Each of a drone's four folding arms needs an end fitting between its hinge and its 50 mm carbon tube; with x along the arm from the hinge pin and z along the pin, the tube's axis lies at y = -28 and its end at x = 50. The hinge fork has cheeks 60 apart and 78 over all, an 8 mm pin, two 1 mm washers and stop faces at x = 14; a lock lever 17 thick turns on 6 mm dowels at (26, -71.5), rests at y = -61 around x = 107, where an 8 mm switch must face it, and carries a catch that hooks 3.5 under a 3 mm lip at x = 135. Rotor thrust of 570 N acts at x = 750, the lock pulls up to 3.4 kN, a cable bush of 30 passes inside, and two of the four fittings are mounted upside down, outdoors, at 1,200 a year.

Thrust puts 570 x 736 mm = 420 N·m on the stop faces. I mill the fitting from 7075-T6 and anodise it black, with the close bores masked. It is symmetrical about its middle plane, so one part serves all four corners.

The knuckle is 57.8 high, which leaves 0.2 play with the washers, and has 8 mm of metal round the pin. Two pads of 15 x 7 stand 1 mm proud at the top and bottom, so contact falls on the cheeks at z = ±34.5. Even if one pad and the pin at the opposite cheek take the whole moment over 69 mm, that is 6.1 kN, or 60 MPa on the pad.

The tube gets a socket of 50.2, 85 long, for adhesive, plus an M5 cross bolt. The collar round it is 58 across, a wall of 3.9. Ears 7.2 thick hold the lever's dowels either side of a 17.6 slot. A notch in the collar's end leaves the 3 mm lip for the catch.

CAD program (build123d, mm):

```python
"""Arm root."""

from functools import cache
from build123d import *

SIDES = (-1, 1)
X, Y, Z = Vector(1, 0, 0), Vector(0, 1, 0), Vector(0, 0, 1)
CLEAR = {3: 3.4, 4: 4.5, 5: 5.5, 6: 6.6, 8: 9}
TAP_DRILL = {3: 2.5, 4: 3.3, 5: 4.2, 6: 5, 8: 6.8, 12: 10.5, 13.157: 11.8}
TUBE_D = 50
TUBE_Y = -28
FORK_H = 78
FORK_WAY_D = 30
DOWEL_SEAT = 5.98
BUTT_X = 14
PIN_D = 8
KNUCKLE_R, KNUCKLE_H = 12, 57.8  # between two washers of 1
BLOCK_X, COLLAR_END, COLLAR_W, COLLAR_FLAT, SOCKET_X, CROSS_BOLT_X = (15, 44), 135, 58, -61, 50, 120
SOCKET_D, ROOT_HOLLOW_D, ROOT_FLOOR_X, ROOT_WAY_D = TUBE_D + 0.2, 46, 22, FORK_WAY_D
LOCK_PIVOT = (26, -71.5)
LEVER_T = 17
EAR_H = 32
CATCH_LIP = 3
CATCH_BITE = 3.5
CATCH_NOTCH_W = 14
SWITCH_X = 107
SWITCH_D = 8
LOW = (Align.CENTER, Align.CENTER, Align.MIN)


def facing(at, way, x=None):
    """A place at a point, with its z along a direction."""
    return Plane(origin=at, x_dir=x, z_dir=way).location


def outline(corners, at=Plane.XY):
    """A face through corners (x, y) or (x, y, radius)."""
    with BuildSketch(at, mode=Mode.PRIVATE) as face:
        Polygon(*[c[:2] for c in corners], align=None)
        for x, y, radius in [c for c in corners if len(c) > 2]:
            fillet(face.vertices().sort_by_distance((x, y, 0))[0], radius)
    return face.sketch


def both_sides(half):
    """Corners above the first axis, followed by their mirror images."""
    return half + [(c[0], -c[1], *c[2:]) for c in half[::-1] if c[1]]


def slab(corners, start, end, at=Plane.XY, mode=Mode.ADD):
    """Extrudes an outline from start to end along a plane's normal."""
    extrude(outline(corners, at.offset(start)), amount=end - start, dir=at.z_dir, mode=mode)


def rod(at, way, d, length, mode=Mode.ADD):
    with Locations(facing(at, way)):
        Cylinder(d / 2, length, align=LOW, mode=mode)


def drill(holes):
    """Holes (mouth, direction, diameter, depth); a tapped one ends with the length of its thread."""
    for at, way, d, depth, *thread in holes:
        rod(at, way, TAP_DRILL[d] if thread else d, depth, Mode.SUBTRACT)
        if thread:
            rod(at, way, d, thread[0], Mode.SUBTRACT)


def lead_in(at, way, d, size=0.5):
    with Locations(facing(at, way)):
        Cone(d / 2 + size, d / 2, size, align=LOW, mode=Mode.SUBTRACT)


KNUCKLE_SECTION = both_sides([(KNUCKLE_R, KNUCKLE_H / 2), (-KNUCKLE_R, KNUCKLE_H / 2)])
ROOT_SIDE = TUBE_Y - COLLAR_W / 2 - 3
ROOT_SECTION = both_sides([(KNUCKLE_R, KNUCKLE_H / 2), (2, KNUCKLE_H / 2, 8.5), (-10, FORK_H / 2, 4), (-45, FORK_H / 2, 6), (ROOT_SIDE, 25.5, 4),
                           (ROOT_SIDE - 0.5, EAR_H / 2, 8.2), (LOCK_PIVOT[1] - 9, EAR_H / 2)])
ROOT_PLAN = [(-KNUCKLE_R, -KNUCKLE_R, KNUCKLE_R - 0.01), (BLOCK_X[0], -KNUCKLE_R), (BLOCK_X[0], ROOT_SIDE), (LOCK_PIVOT[0] - 9, ROOT_SIDE - 4, 11),
             (LOCK_PIVOT[0] - 9, LOCK_PIVOT[1] - 9, 8.9), (LOCK_PIVOT[0] + 9, LOCK_PIVOT[1] - 9, 8.9), (BLOCK_X[1], ROOT_SIDE - 7), (BLOCK_X[1], 3), (14, KNUCKLE_R, 20),
             (-KNUCKLE_R, KNUCKLE_R, KNUCKLE_R - 0.01)]
COLLAR_R, SLOT_FLOOR = 24, -53.5
COLLAR_SECTION = both_sides([(TUBE_Y + COLLAR_W / 2, COLLAR_W / 2, COLLAR_R), (-41, COLLAR_W / 2, 18), (COLLAR_FLAT, 9, 2)])
CATCH_NOTCH, NOTCH_FLOOR = both_sides([(COLLAR_FLAT + CATCH_LIP, CATCH_NOTCH_W / 2, 3.1), (-48, CATCH_NOTCH_W / 2)]), COLLAR_END - CATCH_BITE - 0.5
SWITCH_SEAT = ((SWITCH_X, COLLAR_FLAT, 0), Y, SWITCH_D, 12)
LEVER_WAY = both_sides([(SLOT_FLOOR, LEVER_T / 2 + 0.3, 8.5), (-95, LEVER_T / 2 + 0.3)])


def butt_pad(side):
    return [(y, side * z, 2) for y, z in ((-45, 31), (-30, 31), (-30, 38), (-45, 38))]


@cache
def make_arm_root():
    with BuildPart() as root:
        slab(ROOT_SECTION, BLOCK_X[0], BLOCK_X[1], Plane.YZ)
        slab(KNUCKLE_SECTION, -KNUCKLE_R, BLOCK_X[0], Plane.YZ)
        slab(ROOT_PLAN, -FORK_H, FORK_H, mode=Mode.INTERSECT)
        for k in SIDES:  # pads that butt on the cheeks
            slab(butt_pad(k), BUTT_X, BLOCK_X[0], Plane.YZ)
        slab(COLLAR_SECTION, BLOCK_X[1], COLLAR_END, Plane.YZ)
        slab(CATCH_NOTCH, NOTCH_FLOOR, COLLAR_END, Plane.YZ, Mode.SUBTRACT)
        slab(LEVER_WAY, 0, BLOCK_X[1], Plane.YZ, Mode.SUBTRACT)
        drill([((COLLAR_END, TUBE_Y, 0), -X, SOCKET_D, COLLAR_END - SOCKET_X), ((COLLAR_END, TUBE_Y, 0), -X, ROOT_HOLLOW_D, COLLAR_END - ROOT_FLOOR_X),
               ((COLLAR_END, TUBE_Y, 0), -X, ROOT_WAY_D, COLLAR_END - BLOCK_X[0]), ((0, 0, FORK_H), -Z, PIN_D, 2 * FORK_H),
               ((*LOCK_PIVOT, FORK_H), -Z, DOWEL_SEAT, 2 * FORK_H), ((CROSS_BOLT_X, TUBE_Y, FORK_H), -Z, CLEAR[5], 2 * FORK_H), SWITCH_SEAT])
        lead_in((COLLAR_END, TUBE_Y, 0), -X, SOCKET_D, 0.8)
    return root.part


result = make_arm_root()
```
